- Joins 38 mm pool hose to a pool cleaner and turns endlessly with the hose.
- Datum: the running face of a thrust washer; "out" is toward the hose.
- Outside: the hose's female cuff is 38.24 mm at its mouth and 37.64 mm at 33 mm depth. It is pushed on by hand and must hold suction.
- The washer is 3 mm thick with a 35.4 mm hole; its raised land reaches 39 mm diameter.
- From 14 to 17 mm inward a second hole, 35 mm, guides the inner end.
- A split ring (bore 33.2, outside 39.4, 5.6 mm thick) goes under that second hole with 0.6 mm of end play and must keep the spigot in.
- Water comes from the cleaner's fixed neck, which starts 26 mm inward. Its bore is 35.3 mm at the rim and narrows to 34.5 mm; the turning end must not touch it.
- Loads: 150 N outward pull; 0.4 bar suction inward.
- Passes 100 L/min with leaves and grit. 50,000 a year, in sun and chlorine.

A push fit that holds suction needs a taper. The cone goes from 37.8 mm at its tip to 38.4 mm at the flange, 0.16 mm larger than the cuff all along, so a hand pushes it tight. The mould forms this cone without a seam, since a parting line along it would leak.

Moulded PP, in a grade stabilised against sunlight and chlorine, is enough here, because the washer supplies the bearing material under the flange. A 50 mm flange, 2.5 mm thick, runs on the washer. The journal tapers from 35 to 34.6 mm, which gives about 0.2 mm of play in both holes and lets the piece leave its mould once two slides have drawn out of the groove below it.

Near the inner end a groove takes the split ring. Its shoulder overlaps the ring by 0.7 mm, which makes 72 mm² after taking off the split: 150 / 72 = 2.1 MPa. The thinnest wall, at that groove, sees about 1.2 MPa. The bore starts at 30.2 mm and widens outward, so water runs at no more than 2.3 m/s and debris finds no step inside it. At the inner end it does find one: the end clears the neck by 1.1 mm a side, but the passage drops there from 35.3 to 30.2 mm, a ledge of 2.5 mm a side on which a twig or a leaf's stalk can catch. The bore's inner edge must therefore be bevelled, from 30.2 to 31.8 mm over its last 2 mm. That cuts the flat end face from 1.2 to 0.4 mm, so that what strikes it slides in, and stops 1.5 mm short of the groove, whose wall stays as it is. The gap of 1.3 mm a side between end face and neck remains, so the bevelled end must still be tried with twigs and leaves.

The part in CadQuery (millimetres):

```python
"""Hose spigot. Z is its axis and points out, from the flange's underside, which lies on the washer's running face."""

import cadquery as cq

head_end = 380
head_floor = 366
washer_t, flange_t, flange_d = 3, 2.5, 50
spigot_d, spigot_end = 38, 419  # takes the cuff of 38 mm pool hose
cone_tip_d, cone_root_d = spigot_d - 0.2, spigot_d + 0.4  # tapers like the cuff, so that a hand pushes the cuff tight
journal_d = 35
journal_low_d = 34.6
spigot_bore = 30.2
ring_t = 5.6
ring_catch = 0.7
end_play = 0.6
flange_x = head_end + washer_t
ring_x = head_floor - end_play - ring_t

top, groove = spigot_end - flange_x, ring_x - flange_x
low, end = journal_low_d / 2, groove - 3.5
groove_r = low - ring_catch - 0.1
spigot = (
    cq.Workplane("XZ")
    .polyline([
        (spigot_bore / 2, end), (groove_r - 0.2, end), (low, groove - 0.8), (low, groove - 0.1), (groove_r, groove),
        (groove_r, groove + ring_t + 0.1), (low, groove + ring_t + 0.2), (journal_d / 2, 0), (flange_d / 2, 0), (flange_d / 2 - 0.1, flange_t),
        (cone_root_d / 2, flange_t), (cone_tip_d / 2, top), (spigot_bore / 2 + 1.2, top),
    ])
    .close()
    .revolve(360, (0, 0, 0), (0, 1, 0))
    .faces(">Z").edges().fillet(1)
)

result = spigot
```
